Two racks turn this pinion on a fixed 34.95 mm post, and it passes the torque up to an indexing table's disc: 21 Nm in normal work, 90 Nm when something knocks the disc with one rack on its stop. A 5 mm thick yoke with a 40.5 mm hole carries it 6 mm up and down; from the yoke's top in the upper position, the racks' teeth (module 1, 20 degrees, pitch lines 24 mm from the axis) lie at 1.85 to 22.15 mm, and the disc's internal teeth, 46.2 mm across their tips, at 37 to 41 mm. The disc has 48 tooth spaces, also module 1 and 20 degrees, 2.07 mm wide on the 48 mm pitch circle; a countersink on top of each points the disc's teeth, which catch a pinion tooth up to 0.6 mm off. The pinion must be clear of the disc's teeth when up and fully in them when down, within 48.5 mm above the yoke's top and 10.5 mm below it. Make 600 a year, greased for long intervals.

A pitch radius of 24 mm at module 1 means 48 teeth. The pinion needs two sets: long teeth from 0 to 36 mm, which stay in the racks through the 6 mm stroke, and a crown from 43 to 47.5 mm, which stands above the disc's teeth when up and covers them when down. The neck between them is 44 mm across and passes freely through the 46.2 mm bore.

Neck and hub both lie below the 45.5 mm root circle, so one hobbing pass cuts both sets in line. The 40 mm hub goes through the yoke and has a circlip groove under it.

At 90 Nm one rack loads the teeth with 3,750 N. Over 20.3 mm of face that is about 460 MPa at the root, so I use 16MnCr5, case-hardened. The bore is ground to 35 mm and widened to 36 mm over 12 mm of its length as a grease room. The crown's lower edge is chamfered 1 mm, to keep its tips off the disc's teeth where the countersinks leave them broad. The chamfer is turned, so it can't steer the crown sideways: the disc's pointed teeth do that, and the crown's teeth, 1.47 mm thick, then have 0.3 mm of play on each side.

The part in CadQuery (millimetres):

```python
"""Pinion. The long teeth run in both racks; the crown above the neck dips into the ring gear."""

from math import acos, cos, pi, radians, sin, tan
import cadquery as cq

EDGE = 0.5
MODULE = 1
TEETH = 48
PRESSURE_ANGLE = 20
BACKLASH = 0.1
PITCH_R = MODULE * TEETH / 2
PITCH = pi * MODULE
LEAD_IN = 0.8
YOKE_TOP = 21
YOKE_T = 5
YOKE_FLOAT = 0.2
HUB_D, HUB_L, HUB_GROOVE = 40, 10, (37.5, 1.85)  # DIN 471, 40 x 1.75
NECK_D, NECK_Z, CROWN_Z, CROWN_TOP, ENTRY = 44, 57, 64, 68.5, 1
GREASE_ROOM = (36, 15, 12)  # in the pinion's bore: diameter, start, width
POST_D = 35


def section(profile):
    """Half section of a round piece from (diameter, z) corners."""
    return cq.Workplane("XZ").polyline([(d / 2, z) for d, z in profile]).close()


def band(inner, outer, z, width):
    return [(inner, z), (outer, z), (outer, z + width), (inner, z + width)]


def turned(profile, *grooves):
    piece = section(profile).revolve(360, (0, 0, 0), (0, 1, 0))
    for groove in grooves:
        piece = piece.cut(section(groove).revolve(360, (0, 0, 0), (0, 1, 0)))
    return piece


def gear_outline(root_r, tip_r, thickness):
    """Involute teeth of the given thickness on the pitch circle."""
    def flank(r, side, middle):
        alpha, at_r = radians(PRESSURE_ANGLE), acos(PITCH_R * cos(radians(PRESSURE_ANGLE)) / r)
        angle = middle + side * (thickness / 2 / PITCH_R + tan(alpha) - alpha - tan(at_r) + at_r)
        return r * cos(angle), r * sin(angle)

    outline = cq.Workplane("XY").moveTo(*flank(root_r, -1, 0))
    for i in range(TEETH):
        middle = 2 * pi * i / TEETH
        outline = (
            outline.threePointArc(flank(PITCH_R, -1, middle), flank(tip_r, -1, middle))
            .lineTo(*flank(tip_r, 1, middle))
            .threePointArc(flank(PITCH_R, 1, middle), flank(root_r, 1, middle))
            .lineTo(*flank(root_r, -1, middle + 2 * pi / TEETH))
        )
    return outline.close()


TIP_D, PINION_L, CLIP_Z = 2 * (PITCH_R + MODULE), CROWN_TOP - YOKE_TOP, -YOKE_T - YOKE_FLOAT
PINION_OUTSIDE = [(HUB_D - 0.6, -HUB_L), (HUB_D, 0.3 - HUB_L), (HUB_D, 0), (TIP_D - 2, 0), (TIP_D, EDGE), (TIP_D, NECK_Z - YOKE_TOP),
                  (NECK_D, NECK_Z - YOKE_TOP), (NECK_D, CROWN_Z - YOKE_TOP), (TIP_D - 2 * ENTRY, CROWN_Z - YOKE_TOP),
                  (TIP_D, CROWN_Z - YOKE_TOP + ENTRY), (TIP_D, PINION_L - EDGE), (TIP_D - 2 * EDGE, PINION_L)]
PINION_BORE = [(POST_D + 2 * LEAD_IN, -HUB_L), (POST_D, LEAD_IN - HUB_L), (POST_D, PINION_L)]
PINION_GROOVE, PINION_GREASE = band(HUB_GROOVE[0], HUB_D, CLIP_Z - HUB_GROOVE[1], HUB_GROOVE[1]), band(POST_D, *GREASE_ROOM)

teeth = gear_outline(PITCH_R - 1.25 * MODULE, TIP_D / 2 + 0.1, PITCH / 2 - BACKLASH).extrude(PINION_L, both=True)
pinion = turned(PINION_OUTSIDE + PINION_BORE[::-1], PINION_GROOVE, PINION_GREASE).intersect(teeth)

result = pinion
```
